The focusing slide of a microscope needs a toothed bar that a pinion drives up and down. The pinion has 20 teeth of module 0.5 with a 20 degree pressure angle, is made of steel, and turns 13.5 mm from the slide's flat seat. With the slide in its middle position, take the pinion's height as zero: the slide then rises 21 mm and sinks 19 mm. The bar lies in a groove 8.1 mm wide and is held from behind by two M3 screws, 1 and 19 mm below zero, which reach up to 4.4 mm past the seat. The fixed block leaves 9.6 mm over the seat. The drive pushes with about 15 N, lightly greased, indoors. Yearly need: 3,000.

The travel asks for teeth from 21 mm below zero to 19 mm above. The bar runs from 28.3 below to 22 above, so the pinion never reaches an end.

Free-cutting brass C360 runs well against the steel pinion, and 15 N is a light load for it. The bar is sawn, and its teeth are milled straight across with a rack cutter of module 0.5.

The pinion's pitch line lies 8.5 mm over the seat, so the tooth tips are at 9 mm, 0.6 mm clear of the block. The tooth gaps are 0.07 mm wider for backlash. The width is 8 mm.

The M3 holes are blind. Threads 5.2 mm deep take the screws' 4.4 mm, and the drill's point stops about 0.9 mm short of the tooth roots.

The part in FreeCAD (millimetres):

```python
"""Rack. The slide's seat is at y = 48, and the pinion's height, the brief's zero, at z = -18; z points up."""

from math import radians, tan
import FreeCAD as App
import Part
from FreeCAD import Vector

SLIDE_Y = 48
MODULE = 0.5
TEETH = 20
PINION_Y = 61.5
PINION_Z = -18
BACKLASH = 0.07
RACK_W, RACK_TOP, RACK_LOW, RACK_SCREWS = 8, 4, -46.3, (-19, -37)
PITCH_Y = PINION_Y - MODULE * TEETH / 2
PITCH = {2: 0.4, 2.5: 0.45, 3: 0.5, 4: 0.7, 5: 0.8, 6: 1, 8: 1.25, 10: 1.5}


def slope(length, angle):
    return length * tan(radians(angle))


def tapped(m, thread):
    """A tapped hole along y, with its drilled run and point."""
    p = PITCH[m]
    d, depth = round(m - p, 1 if m > 3 else 2), thread + 2 * p
    along = Vector(0, 1, 0)
    hole = Part.makeCylinder(m / 2, thread, Vector(0, 0, 0), along)
    run = Part.makeCylinder(d / 2, depth - thread, Vector(0, thread, 0), along)
    point = Part.makeCone(d / 2, 0, 0.3 * d, Vector(0, depth, 0), along)
    return hole.multiFuse([run, point])


TOOTH_PITCH = radians(180) * MODULE


def tooth_gap(module, backlash=0.0):
    """The gap between two straight teeth that point along y."""
    root, tip = ((radians(45) * module + backlash / 2 + slope(h * module, 20)) for h in (-1.25, 1))
    return [(-1.25 * module, -root), (module, -tip), (module, tip), (-1.25 * module, root)]


rack = Part.makeBox(
    RACK_W, PITCH_Y + MODULE - SLIDE_Y, RACK_TOP - RACK_LOW, Vector(-RACK_W / 2, SLIDE_Y, RACK_LOW)
)

points = [Vector(-RACK_W, y, z) for y, z in tooth_gap(MODULE, BACKLASH)]
gap = Part.Face(Part.makePolygon(points + points[:1])).extrude(Vector(2 * RACK_W, 0, 0))
gaps = [gap.translated(Vector(0, PITCH_Y, PINION_Z + k * TOOTH_PITCH)) for k in range(-18, 15)]
rack = rack.cut(gaps)

for z in RACK_SCREWS:
    rack = rack.cut(tapped(3, 5.2).translated(Vector(0, SLIDE_Y, z)))

result = rack.removeSplitter()
Part.show(result)
```
